Design the housing that tilts between a welding robot's fork cheeks and holds its turning tool shaft. Datum: wrist centre, x along the tilt axis, z up; the tool is below.
- The cheeks' inner faces are at x ±59.5.
- Right: reducer output at x 46, hub 46, eight M5 threads on a 30 circle from 22.5°. The reducer's fixed body, 72 across, reaches in to x 50.
- Left: bearing, 78 outside and 10 wide, from x −57 to −47. A drive with a bevel gear, 77 across, enters through its seat last and reaches in to x −30.3.
- Below: two bearings, 85 outside, the upper one's top at z −52, the lower one's underside at −86. A cover plate closes them. Above them the tool shaft carries the mating gear, also 77 across, up to z −30.3.
- Above: a seal sleeve, 55 across, at z −28.5. A 28 mm cable drops through it.

The gears run in grease. The tilt drive gives 26 Nm, peak 74; the payload takes 21. 400 a year.

The tilt drive has only 26 Nm to give and carries this housing as well, so it is of aluminium, sand-cast round one core that forms the gear chamber.

It is 115 mm wide, 2 mm clear of each cheek. Two lobes of 47 mm radius carry the tilt axis. They leave 61 mm between them, through which the cable reaches the roof.

The reducer's screws can't be reached from the right, where its body is. They go in from the left, before the cable is drawn in, through the empty bearing seat and a 40 mm hole: the M5 heads on their 30 mm circle are 38.5 across. A cap closes the hole afterwards.

The bearing seats are bored 0.03 mm over the rings, for retaining compound. Below, one bore takes both 85 mm bearings in one pass, so they line up. Two plugged ways, in front and behind, let grease be filled and air escape.

The part in build123d (millimetres):

```python
"""Wrist housing."""

import functools
import math
from dataclasses import dataclass, replace
from build123d import *

X, Y, Z = Vector(1, 0, 0), Vector(0, 1, 0), Vector(0, 0, 1)
FLOOR = Vector(0, 0, 0)  # the origin, here the wrist centre
DRAFT, STOCK = 1.5, 3  # of sand castings
LEAD = 0.5  # lead-in chamfer
BOND = 0.03  # H7 at its upper limit, where an outer ring is set in medium retaining compound
PITCH = {3: 0.5, 4: 0.7, 5: 0.8, 6: 1, 8: 1.25, 10: 1.5, 12: 1.75, 16: 2}
TAP_DRILL = {3: 2.5, 4: 3.3, 5: 4.2, 6: 5, 8: 6.8, 10: 8.5, 12: 10.2, 16: 14}
CLEARANCE = {3: 3.4, 4: 4.5, 5: 5.5, 6: 6.6, 8: 9, 10: 11, 12: 13.5, 16: 18}
HEAD = {3: 5.5, 4: 7, 5: 8.5, 6: 10, 8: 13, 10: 16, 12: 18, 16: 24}
KEY = {3: 2.5, 4: 3, 5: 4, 6: 5, 8: 6, 10: 8, 12: 10, 16: 14}
COUNTERBORE = {3: 6.5, 4: 8, 5: 10, 6: 11, 8: 15, 10: 18, 12: 20, 16: 30}
POINT = 1 / math.tan(math.radians(70))  # height of a 140 degree drill point, a millimetre of radius
ADD, CUT, KEEP = Mode.ADD, Mode.SUBTRACT, Mode.INTERSECT


def spot(axis, level, u=0, v=0):
    """The point (u, v) of the plane across an axis. X: u, v = y, z. Y: x, z. Z: x, y."""
    return Vector(level, u, v) if axis.X else Vector(u, level, v) if axis.Y else Vector(u, v, level)


def polar(r, angle, centre=(0, 0)):
    return centre[0] + r * math.cos(math.radians(angle)), centre[1] + r * math.sin(math.radians(angle))


def ring(pcd, count, start=0, centre=(0, 0)):
    return [polar(pcd / 2, start + 360 * k / count, centre) for k in range(count)]


def grid(us, vs):
    return [(u, v) for k, v in enumerate(vs) for u in (us if k % 2 == 0 else us[::-1])]


def oblong(u0, u1, v0, v1, r=0):
    return [(u0, v0, r), (u1, v0, r), (u1, v1, r), (u0, v1, r)]


def centred(u, v, r=0, centre=(0, 0)):
    return oblong(centre[0] - u / 2, centre[0] + u / 2, centre[1] - v / 2, centre[1] + v / 2, r)


def square(size, r=0, centre=(0, 0)):
    return centred(size, size, r, centre)


def octagon(half_u, half_v, cut, r=0):
    quarter = [(half_u, half_v - cut), (half_u - cut, half_v)]
    half = quarter + [(-u, v) for u, v in quarter[::-1]]
    return [(u, v, r) for u, v in half] + [(-u, -v, r) for u, v in half]


def lean(height):
    return abs(height) * math.tan(math.radians(DRAFT))


def bends(corners):
    """For each corner (u, v, radius): its point, the directions in and out, the angle that it turns and its radius."""
    points = [Vector(*c[:2]) for c in corners]
    for k, c in enumerate(corners):
        way_in, way_out = (points[k] - points[k - 1]).normalized(), (points[(k + 1) % len(points)] - points[k]).normalized()
        yield points[k], way_in, way_out, math.atan2(way_in.cross(way_out).Z, way_in.dot(way_out)), c[2] if len(c) > 2 else 0


def grown(corners, by):
    """The same outline, larger all round."""
    hand = math.copysign(1, sum(b[3] for b in bends(corners)))
    out = []
    for point, way_in, way_out, angle, r in bends(corners):
        moved = point + (way_in + way_out).normalized().cross(Z) * (hand * by / math.cos(angle / 2))
        out.append((moved.X, moved.Y, max(r + by * hand * math.copysign(1, angle), 0) if r else 0))
    return out


def spans(corners):
    """The lines (start, end) and arcs (start, middle, end, signed radius) of an outline."""
    rounds = []
    for point, way_in, way_out, angle, r in bends(corners):
        back, bulge = r * abs(math.tan(angle / 2)), r / math.cos(angle / 2) - r
        middle = point + (way_out - way_in).normalized() * bulge if r else point
        rounds.append((point - way_in * back, middle, point + way_out * back, math.copysign(r, angle)))
    for this, following in zip(rounds, rounds[1:] + rounds[:1]):
        if this[3]:
            yield this
        if (following[0] - this[2]).length > 1e-5:
            yield this[2], following[0]


def sketch(corners, place):
    """The face inside an outline; place(u, v) says where it lies."""
    runs = [[place(p.X, p.Y) for p in span[:3]] for span in spans(corners)]
    return Face(Wire([Edge.make_line(*run) if len(run) == 2 else Edge.make_three_point_arc(*run) for run in runs]))


def across(axis, level, corners):
    return sketch(corners, lambda u, v: spot(axis, level, u, v))


def prism(axis, corners, start, end, mode=ADD):
    extrude(across(axis, start, corners), end - start, dir=axis, mode=mode)


def drafted(axis, corners, parting, *ends, mode=ADD):
    """A prism that has its outline at the first end, and widens by the draft toward the parting."""
    widest = lean(ends[0] - parting)
    levels = sorted([parting, *ends])
    loft([across(axis, h, grown(corners, widest - lean(h - parting))) for h in levels], ruled=True, mode=mode)


def turn(axis, profile, centre=(0, 0), mode=ADD):
    """Revolves a profile of corners (radius, level, fillet) about an axis through centre."""
    face = sketch(profile, lambda r, h: spot(axis, h, centre[0], centre[1] + r))
    revolve(face, Axis(spot(axis, 0, *centre), axis), mode=mode)


def bit(profile):
    """The solid of a profile about z, to be placed many times."""
    return Solid.revolve(sketch(profile, lambda r, h: Vector(r, 0, h)), 360, Axis.Z)


def cut(*features):
    """Takes holes, seats and flats out of the part."""
    for feature in features:
        add(feature, mode=CUT)


def frame(origin, axis, toward=None):
    """The place of a round piece: its z along axis, its x toward."""
    return Location(Plane(origin, x_dir=toward or (Y if axis.X else X), z_dir=axis))


@dataclass(frozen=True)
class Holes:
    """Plain holes from points, against up. fit: reamed."""
    points: tuple
    up: Vector
    d: float
    depth: float
    fit: bool = False

    def places(self, origin=FLOOR):
        at = Pos(origin) if isinstance(origin, Vector) else origin
        return [at * frame(p, self.up) for p in self.points]

    def seen_from(self, place):
        """The same pattern in the coordinates of a piece that stands at place."""
        own = Plane(place)
        return replace(self, points=tuple(own.to_local_coords(p) for p in self.points), up=own.to_local_coords(own.origin + self.up))

    def turned_over(self):
        return replace(self, up=-self.up)

    def repeated(self, profile):
        tool = bit(profile)
        return [tool.moved(place) for place in self.places()]

    def drilled(self):
        r = self.d / 2
        return self.repeated([(0, STOCK), (r, STOCK), (r, -self.depth), (0, -self.depth - r * POINT)])


@dataclass(frozen=True)
class Bolts(Holes):
    """Screws M d x depth whose heads bear at points and clamp grip. sunk: counterbore; wall: a thread that goes through;
    passage: the depth to which the tap drill runs on behind a plug."""
    grip: float = 0
    sunk: float = 0
    wall: float = 0
    passage: float = 0
    point: float = POINT
    kind: str = "ISO4762"

    @property
    def name(self):
        return f"{self.kind} M{self.d}x{self.depth}"

    @property
    def thread(self):
        return math.ceil(max(self.depth - self.grip, self.wall) + 2 * PITCH[self.d])

    @property
    def pilot(self):
        return self.passage or self.thread + math.ceil(2 * PITCH[self.d])

    def clear(self):
        r, wide, end = CLEARANCE[self.d] / 2, COUNTERBORE[self.d] / 2, -self.grip - LEAD
        top = [(0, self.sunk), (wide, self.sunk), (wide, 0), (r, 0)] if self.sunk else [(0, LEAD), (r, LEAD)]
        return self.repeated(top + [(r, end), (0, end)])

    def tapped(self):
        r, core, top = self.d / 2, TAP_DRILL[self.d] / 2, -self.grip
        steps = [(0, LEAD), (r, LEAD), (r, -self.thread), (core, -self.thread), (core, -self.pilot), (0, -self.pilot - core * self.point)]
        return self.repeated([(u, top + h) for u, h in steps])

    def threads(self):
        ends = [(p - self.up * self.grip, p - self.up * (self.grip + (self.wall or self.thread))) for p in self.points]
        return [{"male": False, "d": self.d, "pitch": PITCH[self.d], "from": list(a), "to": list(b)} for a, b in ends]

    def screws(self, origin=FLOOR):
        return [place * make_screw(self.kind, self.d, self.depth) for place in self.places(origin)]


def bolts(up, level, spots, d, length, grip, **more):
    return Bolts(tuple(spot(up, level, *s[:2]) for s in spots), up, d, length, grip=grip, **more)


@dataclass(frozen=True)
class Seat:
    """A bore from mouth to floor, levels along the axis of up. fit: H7, with a lead-in; cored: the hole that it starts from."""
    up: Vector
    d: float
    mouth: float
    floor: float
    centre: tuple = (0, 0)
    cored: float = 0
    fit: bool = False

    def bored(self):
        r, depth, c = self.d / 2, abs(self.mouth - self.floor), LEAD * self.fit
        wall = [(r + c, STOCK), (r + c, 0), (r, -c)] if c else [(r, STOCK)]
        return bit([(0, STOCK), *wall, (r, -depth), (0, -depth)]).moved(frame(spot(self.up, self.mouth, *self.centre), self.up))


@dataclass(frozen=True)
class Flat:
    """A milled face at a level along the axis of up; all within its outline goes, to the height over."""
    up: Vector
    level: float
    outline: list
    over: float = 2 * STOCK

    def milled(self):
        return Solid.extrude(across(self.up, self.level, self.outline), self.up * self.over)


@functools.cache
def make_screw(kind, d, length):
    r, head, tip = d / 2, HEAD[d] / 2, min(0.12 * d, 0.6)
    shank = [(0, -length), (r - tip, -length), (r, tip - length), (r, 0)]
    top, key, socket = {"ISO4762": (d, KEY[d], 0.55 * d), "ISO7380": (0.55 * d, 0.625 * d, 0.33 * d), "ISO4026": (0, d / 2, 0.5 * d)}[kind]
    crown = {"ISO4762": [(head, 0), (head, 0.9 * d), (0.9 * head, d)],
        "ISO7380": [(0.95 * d, 0), (0.95 * d, 0.08 * d), (0.86 * d, 0.22 * d), (0.39 * d, top)], "ISO4026": []}[kind]
    with BuildPart() as screw:
        turn(Z, [*shank, *crown, (0, top)])
        prism(Z, ring(key / math.cos(math.pi / 6), 6), top - socket, top, CUT)
    return screw.part


@dataclass(frozen=True)
class StrainWave:
    """A strain-wave unit along z: output face on z = 0, input shaft toward +z with its flat toward +x."""
    hub: float
    body: float
    front: float
    flange: float
    seat: float
    flange_t: float
    tail: float
    ratio: int


J5_UNIT = StrainWave(46, 72, 4, 90, 26, 5, 44, 80)  # size 20
CHEEK_OUT = 72
SUPPORT_BEARING = (60, 78, 10)
WRIST_HALF, WRIST_LONG, WRIST_TOP, WRIST_UNDER, WRIST_PLATE_T = 57.5, 62, -44, -90, 6
WRIST_PLAN = octagon(WRIST_HALF, WRIST_LONG, 20, 10)
LOBE_R, LOBE_IN, FLUTE_AT = 47, {1: 36, -1: 25}, 24
J6_BEARING, J6_BEARINGS_AT = (65, 85, 10), (-62, -86)  # two angular contact bearings 71813, back to back
ROOF = -24.5
ROOF_UNDER = -28.5
J5_OUTPUT_AT = CHEEK_OUT - J5_UNIT.seat
J6_BEARING_SEAT = Seat(-Z, J6_BEARING[1] + BOND, WRIST_UNDER, J6_BEARINGS_AT[0] + J6_BEARING[2], cored=80, fit=True)
ROOF_SPOTFACE = Seat(-Z, 62, ROOF_UNDER - 2, ROOF_UNDER, cored=46)
WRIST_SLEEVE_SEAT = Seat(-Z, 55, ROOF_UNDER, ROOF + 1.5, cored=46, fit=True)
SUPPORT_SEAT = Seat(-X, SUPPORT_BEARING[1] + BOND, -WRIST_HALF, -29, fit=True)
DRIVER_WAY = Seat(-X, 40, SUPPORT_SEAT.floor, -LOBE_IN[-1] + 2, fit=True)
J5_SPOTFACE = Seat(-X, 39.5, LOBE_IN[1] - 1, LOBE_IN[1] + 2)
J5_BODY_ROOM = Seat(X, J5_UNIT.body + 2, WRIST_HALF, J5_OUTPUT_AT + 3)
J5_OUTPUT_SEAT = Seat(X, J5_UNIT.hub, J5_BODY_ROOM.floor, J5_OUTPUT_AT, fit=True)
J5_OUTPUT_BOLTS = bolts(-X, J5_SPOTFACE.floor, ring(30, 8, 22.5), 5, 16, J5_OUTPUT_AT - J5_SPOTFACE.floor)
WRIST_PLATE_BOLTS = bolts(-Z, WRIST_UNDER - 2, grid((-38, 38), (-45, 45)), 4, 12, 2, sunk=WRIST_PLATE_T - 2)
GREASE_WAY_AT, GREASE_WAY_RISE = -52, 10  # filler in front and vent behind; they rise over the upper bearing into the gear chamber
WRIST_PLUGS = [Bolts((Vector(0, side * WRIST_LONG, GREASE_WAY_AT),), (Y * side).rotate(Axis.X, -side * GREASE_WAY_RISE), 6, 6,
    grip=-2, passage=26, kind="ISO4026") for side in (-1, 1)]


@functools.cache
def wrist_pattern():
    parting = WRIST_UNDER - STOCK
    plan = [(u + math.copysign(STOCK * (abs(u) == WRIST_HALF), u), v, r) for u, v, r in WRIST_PLAN]
    with BuildPart() as body:
        drafted(Z, grown(plan, -0.6), parting, WRIST_TOP)
        fillet(body.faces().sort_by(Axis.Z)[-1].edges(), 6)
        for x in (-FLUTE_AT, FLUTE_AT):
            turn(Z, [(0, WRIST_UNDER + 4), (5.5, WRIST_UNDER + 4, 4), (6.8, WRIST_TOP + 1), (0, WRIST_TOP + 1)], (x, -WRIST_LONG - 2), CUT)
        turn(Z, [(0, WRIST_TOP - 1), (49, WRIST_TOP - 1), (46, -35, 8), (35.5, ROOF, 6), (0, ROOF)])
        for side, inner in LOBE_IN.items():
            foot = LOBE_R + 2.4
            with BuildPart() as lobe:
                prism(X, [(-foot, parting), (foot, parting), (LOBE_R - 1.2, LOBE_R, LOBE_R - 0.5), (1.2 - LOBE_R, LOBE_R, LOBE_R - 0.5)],
                    side * 10, side * 70)
                prism(Y, [(side * (inner - 2), parting), (side * (WRIST_HALF + 5), parting), (side * (WRIST_HALF + 2), 50), (side * (inner + 1), 50)],
                    -60, 60, KEEP)
            add(lobe.part)
    return body.part


@functools.cache
def wrist_core():
    with BuildPart() as core:
        turn(Z, [(0, WRIST_UNDER - STOCK), (40.5, WRIST_UNDER - STOCK), (40.5, -35.2), (33.8, ROOF_UNDER), (31, ROOF_UNDER),
            (29.5, ROOF_SPOTFACE.mouth), (23, ROOF_SPOTFACE.mouth), (22.8, ROOF), (0, ROOF)])
    return core.part


with BuildPart() as wrist:
    add(wrist_pattern())
    cut(wrist_core(), Flat(-Z, WRIST_UNDER, square(150)).milled(),
        [Flat(X * s, s * WRIST_HALF, oblong(-70, 70, -100, 55)).milled() for s in (1, -1)])
    cut(*(s.bored() for s in (J6_BEARING_SEAT, ROOF_SPOTFACE, WRIST_SLEEVE_SEAT)))
    cut(*(s.bored() for s in (SUPPORT_SEAT, DRIVER_WAY, J5_SPOTFACE, J5_BODY_ROOM, J5_OUTPUT_SEAT)))
    cut(J5_OUTPUT_BOLTS.clear() + WRIST_PLATE_BOLTS.tapped(), *(plug.tapped() for plug in WRIST_PLUGS))

result = wrist.part
```
